This is the front floor inside the base of a drinks kiosk, 24 a year, and it lies on three steel cross rails, each 60 mm wide, between side rails whose inner faces are 848 mm each side of the middle line. Measured back from the front rail's centre line, the rails' centres lie at 0, 440 and 890 mm, and two legs, 60 mm square, rise from the rear rail 110 mm each side of the middle. Between the middle and rear rails the floor also lies on two sleepers, 60 mm wide, with their centres 170 mm each side of the middle. A 52 kg ice maker is screwed down by M6 screws from above at x = 296 and 704, y = 300 and 700 mm, and a 5 kg pump rack at x = −414 and −86, y = 273 and 573 mm; four 12.5 kg syrup boxes, 300 mm wide, stand behind each other from y = 37 to 809 mm, and drinks may be spilled.

Nobody reaches under this floor once the units are in, so their screws need fixed threads. Three millimetres of steel hold only three turns of M6; eight 9 mm holes therefore take blind rivet nuts.

The syrup boxes set the thickness, as the ice maker's stiff case bears mostly on the middle rail. Two of them put 245 N on a strip 300 mm wide that spans up to 390 mm between the rails. At 3 mm it bends by 1.3 mm, with 245 × 390 / 8 / 450 = 27 MPa.

The plate is 1,676 × 890 mm. It runs from the centre of the front rail to the centre of the rear one, so each end has 30 mm to be welded on, and it stays 10 mm clear of the side rails. A notch, 310 × 45 mm, in the rear edge passes the two legs with 15 mm to spare.

S235 welds to the rails. The laser cuts outline, notch and holes in one setting, and no bends are needed. Powder coating with the frame protects it from spills.

The model, in FreeCAD:

```python
"""Front floor plate. The front rail's centre line, from which the brief measures back, lies at y = -1500 here; z = 0 is the underside."""

import FreeCAD as App
import Part
from FreeCAD import Vector

CORNER = 100
CLAD_FRONT = -1630
TUBE = 60
FRAME_HALF, FRAME_FRONT = 908, CLAD_FRONT + CORNER
CROSS_LONG = 2 * (FRAME_HALF - TUBE)
FLOOR_PLATE = 3
FIRST_Y = FRAME_FRONT + TUBE / 2
RIVET_NUTS = {5: (7, 12), 6: (9, 14)}
ARM_Y = -500
PEDESTAL = 300
PEDESTAL_LEGS = 220


def square_of(across, along=None):
    return [(x * across / 2, y * (along or across) / 2) for x in (-1, 1) for y in (-1, 1)]


def oblong(u, v):
    return Part.makeBox(u[1] - u[0], v[1] - v[0], FLOOR_PLATE, Vector(u[0], v[0], 0))


def rounds(spots, d):
    return [Part.makeCylinder(d / 2, FLOOR_PLATE, Vector(x, y, 0)) for x, y in spots]


FLOOR_HALF = CROSS_LONG / 2 - 10
UNITS = {"Ice maker": (500, -1000), "Syrup pumps": (-250, -1077)}
FLOOR_UNITS = {"Ice maker": (408, 400), "Syrup pumps": (328, 300)}


def floor_screws(piece):
    x, y = UNITS[piece]
    return [(x + u, y + v) for u, v in square_of(*FLOOR_UNITS[piece])]


def floor_nuts():
    return [spot for piece in FLOOR_UNITS for spot in floor_screws(piece)]


front, back = FIRST_Y, ARM_Y - PEDESTAL_LEGS / 2
floor = oblong((-FLOOR_HALF, FLOOR_HALF), (front, back))
floor = floor.cut(oblong((-PEDESTAL / 2 - 5, PEDESTAL / 2 + 5), (ARM_Y - PEDESTAL / 2 - 5, ARM_Y + PEDESTAL / 2 + 5)))
floor = floor.cut(rounds(floor_nuts(), RIVET_NUTS[6][0]))

result = floor.removeSplitter()
Part.show(result)
```
